A cooking drum hangs between two arms and tilts about a cross axis. This is the arm, and one design serves both sides. The datum is the tilt axis; z runs along the drum toward its mouth.

- A trunnion bears on the outer face, 219 mm from the drum's middle. It has an 80 mm flange, a 32 mm pilot 5 mm long and four M6 screws on a 66 mm circle, put in from outside.
- A cross beam meets the inner face: a channel of 3 mm sheet, 100 mm wide, its web at z -135 and its legs reaching to z -175.
- The drum's end plate meets the arm's end at z -224.
- A round shell of 225 mm inside radius encloses the arm.
- Drum and food weigh 39 kg, shared by two arms. The driven arm also passes 130 N m at peak.
- Warm, greasy air. 600 pieces a year.

The shell sets the width. With the outer face at 219 mm, a radius of 225 mm leaves 2 x √(225² - 219²) = 103 mm, so the arm is 100 mm wide, rounded about the trunnion.

It is a flat plate of 6 mm stainless 304, cut on the laser and welded to beam and end plate. At 6 mm it takes the four M6 threads directly and holds the 5 mm pilot in a 32.2 mm hole, so no nuts are needed inside the drum.

Two openings save about 0.25 kg: a slot 50 mm wide and 60 mm long above the beam's web, and a 60 mm hole centred between the ends of its legs. Both stay clear of the beam's weld lines. Even at the hole, the full 130 N m in the plate's plane gives 130,000 / 7,840 = 17 MPa, so the openings cost nothing that matters.

The model, in CadQuery:

```python
"""Cradle arm."""

import cadquery as cq

SLAB = 6
ARM_W = 100
TRUNNION_PCD = 66
TRUNNION_PILOT = 32
SHROUD_REAR = -224
BEAM_Z = -135
BEAM_H = 40

# Sketch plane (y, z) that looks to the right
arm = (
    cq.Workplane("YZ")
    .moveTo(-ARM_W / 2, SHROUD_REAR)
    .lineTo(ARM_W / 2, SHROUD_REAR)
    .lineTo(ARM_W / 2, 0)
    .threePointArc((0, ARM_W / 2), (-ARM_W / 2, 0))
    .close()
    .pushPoints([(0, 0)])
    .circle((TRUNNION_PILOT + 0.2) / 2)
    .polarArray(TRUNNION_PCD / 2, 45, 360, 4)
    .circle(6 / 2)  # M6
    .pushPoints([(0, (BEAM_Z - ARM_W / 2) / 2)])
    .slot2D(ARM_W * 0.6, ARM_W * 0.5, 90)
    .pushPoints([(0, BEAM_Z - BEAM_H)])
    .circle(ARM_W * 0.6 / 2)
    .extrude(SLAB)
)

result = arm
```
